The fixed outer floor of a cable trough, on which the outer runs of two energy chains lie. Datum: swivel axis.

- A tray of 880 turns inside it, at the same level.
- Chains are 28 wide; their outer runs lie between radii 468 and 497. Each ends in a bracket with an M6 screw at radius 457.5, 98 degrees either side of the x axis.
- A rolled rim, 1,000 outside and 3 thick, will be welded on behind the chains.
- Four square bars of 30 carry it from above, centred 380 either way in x and y. On the outer y faces of the two at -x hang 18 mm cables, which must fall freely past the floor.
- A frame web stands 520 away at -x, a wall 522 away at +x. In y, cross webs stand as near as 510.
- Few kilograms of load, splashed from the wheels. 80 a year.

The floor is a narrow ring, 890 inside and 1,000 outside. That leaves 5 to the turning tray, and holds chain and rim in 55 of width. The frame keeps 10 from it at the nearest, at the cross webs.

A ring alone wouldn't reach the four bars, whose centres lie at radius 537. So the outline is joined with a rectangle of 814 x 782, whose corners reach out to them. Each bar sits in a notch, with 12 of plate beside it for the weld. In y the plate ends 4 short of the bar's outer face, so the hanging cable clears the edge.

It is laser-cut from 6 mm S235: stiff enough over the long free arcs, and thick enough to tap M6 for the chain brackets. Rim and bars are welded on first, then the whole trough is zinc-plated against the splash.

The part in build123d (millimetres):

```python
"""Trough floor. Carries the chains' outer runs; the hangers are welded into its four notches."""

import math
from build123d import *

TRAY_D = 880
TRAY_T = 6
TRAY_GAP = 5
TROUGH_D = 1000
RIM_T = 3
DRUM_D = 704
GUIDE_ARC = 200
HANGER_AT = 380
HANGER_W = 30
HANGER_LAND = 12
CHAIN_W = 28
CHAIN_LUG = 25
CHAIN_IN, CHAIN_OUT, CHAIN_END = (DRUM_D + CHAIN_W + 1) / 2, (TROUGH_D - CHAIN_W - 1) / 2 - RIM_T, GUIDE_ARC / 2
SIGNS = (-1, 1)


def polar(radius, angle):
    return radius * math.cos(math.radians(angle)), radius * math.sin(math.radians(angle))


def corners(width, height, at=(0, 0)):
    return [(at[0] + i * width / 2, at[1] + j * height / 2) for i in SIGNS for j in SIGNS]


CHAIN_HOLES = [polar(r, CHAIN_END - 2) for r in (CHAIN_IN + CHAIN_LUG, CHAIN_OUT - CHAIN_LUG)]
TRAY_TAPS, TROUGH_TAPS = ([(x, i * y) for i in SIGNS] for x, y in CHAIN_HOLES)
HANGER_SPOTS = corners(2 * HANGER_AT, 2 * HANGER_AT)

with BuildPart() as floor:
    with BuildSketch():
        Circle(TROUGH_D / 2)
        RectangleRounded(2 * (HANGER_AT + HANGER_LAND) + HANGER_W, 2 * HANGER_AT + HANGER_W - 8, 4)
        Circle(TRAY_D / 2 + TRAY_GAP, mode=Mode.SUBTRACT)
        with Locations(*HANGER_SPOTS):
            Rectangle(HANGER_W + 0.4, HANGER_W, mode=Mode.SUBTRACT)
    extrude(amount=TRAY_T)
    with Locations(*TROUGH_TAPS):
        Hole(6 / 2)

result = floor.part
```
